- Holds motor and gears of one track of a window cleaning robot: 0.7 N m at stall, in spray. 60,000 a year.
- Datum: joint with its lid, z 0, outward to the track; axles at y 0; x from the track's middle.
- Motor: 24.4 x 30.8, axis along x at y 12.6, z 0, face at x 0; noses 6.4; leads leave upward at x 33. An M3 screw in its face, head 5.6 x 2.4 at y 21.1, z 0, keeps it from turning.
- Gear pins, 2 mm, at x -24.3 and -11.7, to z 14.7.
- Gears: at x -11.7, 19.2 across, to z 7.4; at x -24.3, 18.8 across, to z 12.3; at x -37.5, 20 across, to z 12.3.
- Output bush, 9 mm, at x -37.5, z 13.7 to 18.5; its flange, 11 mm, from z 12.5.
- Idler: 6 mm spacer from z 17.3 and M3 nut, at x 37.5, adjustable 0.8 each way.
- Lid screws, 2.9: (-45.5, 21.8), (41, 21.8), (5, -7.2). Outer plate screws: (-11, -4), (11, 4), z 24.
- Chassis bosses, 6 across at the top, end at y 3.3: x -55.3 and 50.8, z 8.
- Room, apart from what reaches the chassis bosses: x -51 to 46.5, y -12.7 to 27.6; pulley flanges from z 16.

Gear centres must hold while the output teeth push with about 73 N, so one stiff moulding of PA6-GF30 carries the outer ends of both pins and the output bush.

The joint runs through the motor's axis. The motor then drops into half-round seats with 0.1 mm play, and no bore has to be cored lengthwise. A 1.7 mm bulkhead parts it from the greased gears.

The side walls are 1.6 mm and the floor is 1.8 mm, and the case ends at z 15.5, 0.5 mm short of the pulley flanges. Only the bosses for bush, idler and outer plate go further, inside the track's loop.

The idler's spacer and nut sit in slots that are 0.8 mm longer each way, and the nut's pocket keeps it from turning. That allows tensioning from outside with one screwdriver.

Lugs at both ends fit over the chassis bosses. Their seats and holes lie across the mould's opening, so two slides form them.

The model, in FreeCAD:

```python
"""Gear case."""

import math
import FreeCAD as App
import Part
from FreeCAD import Vector

cos = lambda angle: math.cos(math.radians(angle))
DRAFT = 1
FINE_DRAFT = 0.6
LEAD_IN = 0.4
INSIDE_R = 0.8
BOSS_D, PILOT_D, CLEAR_D, HEAD_ROOM_D = 6, 2.3, 3.2, 6.3  # for 2.9 screws
WIDTH = 212
WHEELBASE = 75
MODULE = 0.6
PINION_TEETH = 12
WHEEL_TEETH = 30
OUTPUT_TEETH = 32
WORM_D = 7.2
OUTPUT_X, IDLER_X = -WHEELBASE / 2, WHEELBASE / 2
MIDDLE_X = OUTPUT_X + MODULE * (PINION_TEETH + OUTPUT_TEETH) / 2
WHEEL_X = MIDDLE_X + MODULE * (PINION_TEETH + WHEEL_TEETH) / 2
WORM_Y = (MODULE * WHEEL_TEETH + WORM_D) / 2
MIDDLE_TOP = 7.2
THRUST_Z = 12.5
END_PLAY = 0.2
CASE_LEFT, CASE_RIGHT, CASE_BOTTOM, CASE_TOP, CASE_R, CASE_WALL = -50.5, 46, -12.2, 26.8, 5, 1.6
CASE_FLOOR = 13.7
CASE_DEPTH = 15.5
LID_SCREWS = [(CASE_LEFT + CASE_R, CASE_TOP - CASE_R), (CASE_RIGHT - CASE_R, CASE_TOP - CASE_R), (5, CASE_BOTTOM + CASE_R)]
MOTOR_D, MOTOR_L, MOTOR_NOSE_D, MOTOR_HOLE_R, MOTOR_PLAY, LEAD_X = 24.4, 30.8, 6.4, 8.5, 0.1, 33  # the sizes of a 370 can, M3 holes at 17
BULKHEAD_X = -0.85 - MOTOR_PLAY
GEAR_PIN_D, GEAR_PIN_L, GEAR_PIN_Z = 2, 20, -5.3
SPACER_D = 6
SPACER_Z = 17.3
TAKE_UP = 0.8
NUT_AF, NUT_H, NUT_Z = 5.5, 2.4, 12
MAIN_BUSH_D = 9
MAIN_BUSH_END = 18.5
BUSH_GRIP = 0.05  # besides, the bush's flange is caught between the case's floor and the output gear
SIDE_SCREWS = [(-11, -4), (11, 4)]
SIDE_SEAT_Z = 24
LUG_Y = 3.3
LUG_T = 2.5
CASE_LUGS = [(CASE_LEFT - 4.8, 8), (CASE_RIGHT + 4.8, 8)]
X, Y, Z = Vector(1, 0, 0), Vector(0, 1, 0), Vector(0, 0, 1)


# A sketch is a list of rounded rectangles: (length, width, radius, centre)
def disc(diameter, *places):
    return [(diameter, diameter, diameter / 2, place) for place in places]


def oblong(length, width, radius, *places):
    return [(length, width, radius, place) for place in places]


def slot(start, end, width):
    """A slot along x or y."""
    (x1, y1), (x2, y2) = start, end
    return [(abs(x2 - x1) + width, abs(y2 - y1) + width, width / 2, ((x1 + x2) / 2, (y1 + y2) / 2))]


def outline(length, width, radius, centre, level):
    """The wire of a rounded rectangle or a slot."""
    a, b = length / 2 - radius, width / 2 - radius
    corners = [Vector(centre[0] + i * a, centre[1] + j * b, level) for i, j in ((1, -1), (1, 1), (-1, 1), (-1, -1))]
    if radius == 0:
        return Part.makePolygon(corners + corners[:1])
    # The two corners at a slot's end are one
    corners = [p for i, p in enumerate(corners) if not p.isEqual(corners[i - 1], 1e-6)]
    arcs = []
    for i, p in enumerate(corners):
        before, after = p - corners[i - 1], corners[(i + 1) % len(corners)] - p
        first = math.atan2(before.y, before.x) - math.pi / 2
        last = math.atan2(after.y, after.x) - math.pi / 2
        if last <= first:
            last += 2 * math.pi
        arcs.append(Part.ArcOfCircle(Part.Circle(p, Z, radius), first, last))
    edges = []
    for i, arc in enumerate(arcs):
        following = arcs[(i + 1) % len(arcs)]
        edges += [arc.toShape(), Part.LineSegment(arc.EndPoint, following.StartPoint).toShape()]
    return Part.Wire(edges)


def straight(sketch, start, end):
    """Extrudes a sketch between two levels."""
    return [Part.Face(outline(*shape, min(start, end))).extrude(Z * abs(end - start)) for shape in sketch]


def edges_at(shape, level):
    return [edge for edge in shape.Edges if abs(edge.CenterOfMass.z - level) < 0.01]


def drafted(sketch, start, end, draft=DRAFT, root=0, tip=0):
    """The same, narrowing by the draft from start to end. root: a fillet to the face that it stands on; tip: a radius round its end."""
    height = abs(end - start)
    inset = height * math.tan(math.radians(draft))
    prisms = []
    for length, width, radius, centre in sketch:
        if length == width == 2 * radius:
            prism = Part.makeCone(radius, radius - inset, height, Vector(*centre, 0))
        else:
            prism = Part.makeLoft([
                outline(length, width, radius, centre, 0),
                outline(length - 2 * inset, width - 2 * inset, radius - inset if radius else 0, centre, height),
            ], True, True)
        if tip:
            prism = prism.makeFillet(tip, edges_at(prism, height))
        if root:
            ground = Part.makeBox(2 * WIDTH, 2 * WIDTH, 1, Vector(-WIDTH, -WIDTH, -1))
            prism = prism.fuse(ground).removeSplitter()
            prism = prism.makeFillet(root, [edge for edge in edges_at(prism, 0) if edge.Length < WIDTH])
            prism = prism.cut(ground)
        if end < start:
            prism = prism.mirror(Vector(0, 0, 0), Z)
        prisms.append(prism.translated(Z * start))
    return prisms


def bore(diameter, mouth, end, places, lead=LEAD_IN):
    """Holes with a lead-in chamfer at the mouth."""
    radius, way = diameter / 2, math.copysign(lead, end - mouth)
    axis = Vector(0, 0, math.copysign(1, end - mouth))
    tools = []
    for x, y in places:
        tools.append(Part.makeCone(radius + lead, radius, lead, Vector(x, y, mouth), axis))
        tools.append(Part.makeCylinder(radius, abs(end - mouth) - lead, Vector(x, y, mouth + way), axis))
    return tools


def deep_pilot(mouth, end, places):
    """The hole for a 2.9 screw in a tall boss: beyond the screw's reach it cores the boss out with draft."""
    reach = mouth + math.copysign(8, end - mouth)
    return bore(PILOT_D, mouth, reach, places) + drafted(disc(PILOT_D, *places), reach, end, draft=1.5)


def case_outline(inset=0):
    centre = ((CASE_LEFT + CASE_RIGHT) / 2, (CASE_BOTTOM + CASE_TOP) / 2)
    return oblong(CASE_RIGHT - CASE_LEFT - 2 * inset, CASE_TOP - CASE_BOTTOM - 2 * inset, CASE_R - inset, centre)


def case_bosses(radius):
    """Screw bosses that run into the case's wall."""
    (left, top), (right, _), (middle, bottom) = LID_SCREWS
    size = 2 * (CASE_R + radius)
    return (oblong(size, size, radius, (left - CASE_R, top + CASE_R), (right + CASE_R, top + CASE_R))
            + slot((middle, bottom), (middle, bottom - CASE_R), 2 * radius))


def lug_seats(places):
    """Flat seats and the hole of a mounting lug: the lower seat fits over the chassis' boss."""
    tools = []
    for x, z in places:
        tools.append(Part.makeCylinder(HEAD_ROOM_D / 2, LUG_Y, Vector(x, 0, z), Y))
        tools.append(Part.makeCylinder(HEAD_ROOM_D / 2, LUG_Y, Vector(x, LUG_Y + LUG_T, z), Y))
        tools.append(Part.makeCylinder(CLEAR_D / 2, LUG_T, Vector(x, LUG_Y, z), Y))
    return tools


def motor_ways():
    """Half-round seats for the motor's can, both its bearing noses and the head of its stop screw, and the way out for its lead."""
    return [
        Part.makeCylinder(MOTOR_D / 2 + MOTOR_PLAY, MOTOR_L + 2 * MOTOR_PLAY, Vector(-MOTOR_PLAY, WORM_Y, 0), X),
        Part.makeCylinder((MOTOR_NOSE_D + 0.05) / 2, MOTOR_L + 5.5, Vector(-3, WORM_Y, 0), X),
        Part.makeCylinder(5.8 / 2, 3, Vector(-3, WORM_Y + MOTOR_HOLE_R, 0), X),
        Part.makeCylinder(3 / 2, CASE_WALL + 1, Vector(LEAD_X, CASE_TOP - CASE_WALL - 1, 0), Y),
    ]


def take_up_slot(width):
    return slot((IDLER_X - TAKE_UP, 0), (IDLER_X + TAKE_UP, 0), width)


middle_y, height = (CASE_BOTTOM + CASE_TOP) / 2, CASE_TOP - CASE_BOTTOM
pin_end, wheel_seat = GEAR_PIN_Z + GEAR_PIN_L, MIDDLE_TOP + 2 * END_PLAY
nut_pocket = lambda margin: oblong(NUT_AF / cos(30) + 2 * (TAKE_UP + margin), NUT_AF + 2 * margin, 0.5 + margin, (IDLER_X, 0))

room = drafted(case_outline(CASE_WALL), 0, CASE_FLOOR)[0]
room = room.cut(drafted(case_bosses(BOSS_D / 2 + 0.2), CASE_FLOOR, 0))
# Bulkhead between gears and motor, cradle and end stop
room = room.cut(drafted(oblong(1.7, height, 0, (BULKHEAD_X, middle_y), (MOTOR_L - 8, middle_y)), CASE_FLOOR, 0, draft=FINE_DRAFT))
room = room.removeSplitter()
room = room.makeFillet(INSIDE_R, [edge for edge in room.Edges if abs(edge.CenterOfMass.z) > 0.01])
room = room.cut(drafted(oblong(1.7, 12, 0, (MOTOR_L - BULKHEAD_X, WORM_Y)), CASE_FLOOR, 0, draft=FINE_DRAFT, root=INSIDE_R))
# Thrust bosses of the gears, and the rim that keeps the idler's nut from turning
room = room.cut(drafted(disc(5.8, (WHEEL_X, 0)), CASE_FLOOR, wheel_seat, root=INSIDE_R))
room = room.cut(Part.makeCylinder(5.8 / 2, CASE_FLOOR - THRUST_Z, Vector(MIDDLE_X, 0, THRUST_Z)))
room = room.cut(straight(nut_pocket(1.3), CASE_FLOOR, NUT_Z))

case = drafted(case_outline(), 0, CASE_DEPTH, tip=INSIDE_R + CASE_WALL)[0]
for x, z in CASE_LUGS:
    case = case.fuse(drafted(oblong(11, LUG_T + 1.6, 0.8, (x - math.copysign(0.8, x), LUG_Y + LUG_T / 2 - 0.2)), 0, z + 4.7))
case = case.removeSplitter()
case = case.makeFillet(INSIDE_R, [
    edge for edge in case.Edges
    if abs(edge.tangentAt(edge.FirstParameter).z) > 0.9 and abs(edge.CenterOfMass.y - LUG_Y) < 4
    and CASE_LEFT < edge.CenterOfMass.x < CASE_RIGHT])  # the lugs' roots
case = case.cut(room)
case = case.cut(motor_ways())
case = case.fuse(
    drafted(disc(12.6, (OUTPUT_X, 0)), CASE_DEPTH, MAIN_BUSH_END, root=INSIDE_R)
    + straight(take_up_slot(SPACER_D + 3), CASE_DEPTH, MAIN_BUSH_END)
    + drafted(disc(BOSS_D + 0.3, *SIDE_SCREWS), CASE_DEPTH, SIDE_SEAT_Z, root=INSIDE_R)
).removeSplitter()
case = case.cut(bore(PILOT_D, SIDE_SEAT_Z, CASE_DEPTH + 0.3, SIDE_SCREWS))
case = case.cut(deep_pilot(0, CASE_FLOOR, LID_SCREWS))
case = case.cut(bore(MAIN_BUSH_D - BUSH_GRIP, CASE_FLOOR, MAIN_BUSH_END, [(OUTPUT_X, 0)], lead=0.3))
case = case.cut(straight(take_up_slot(SPACER_D + 0.1), MAIN_BUSH_END, SPACER_Z))
case = case.cut(straight(take_up_slot(CLEAR_D), SPACER_Z, NUT_Z + NUT_H))
case = case.cut(straight(nut_pocket(0.1), NUT_Z, NUT_Z + NUT_H))
case = case.cut(bore(GEAR_PIN_D + 0.05, wheel_seat, pin_end, [(WHEEL_X, 0)], lead=0.3))
case = case.cut(bore(GEAR_PIN_D + 0.05, THRUST_Z, pin_end, [(MIDDLE_X, 0)], lead=0.3))
case = case.cut(lug_seats(CASE_LUGS))

result = case.removeSplitter()
Part.show(result)
```
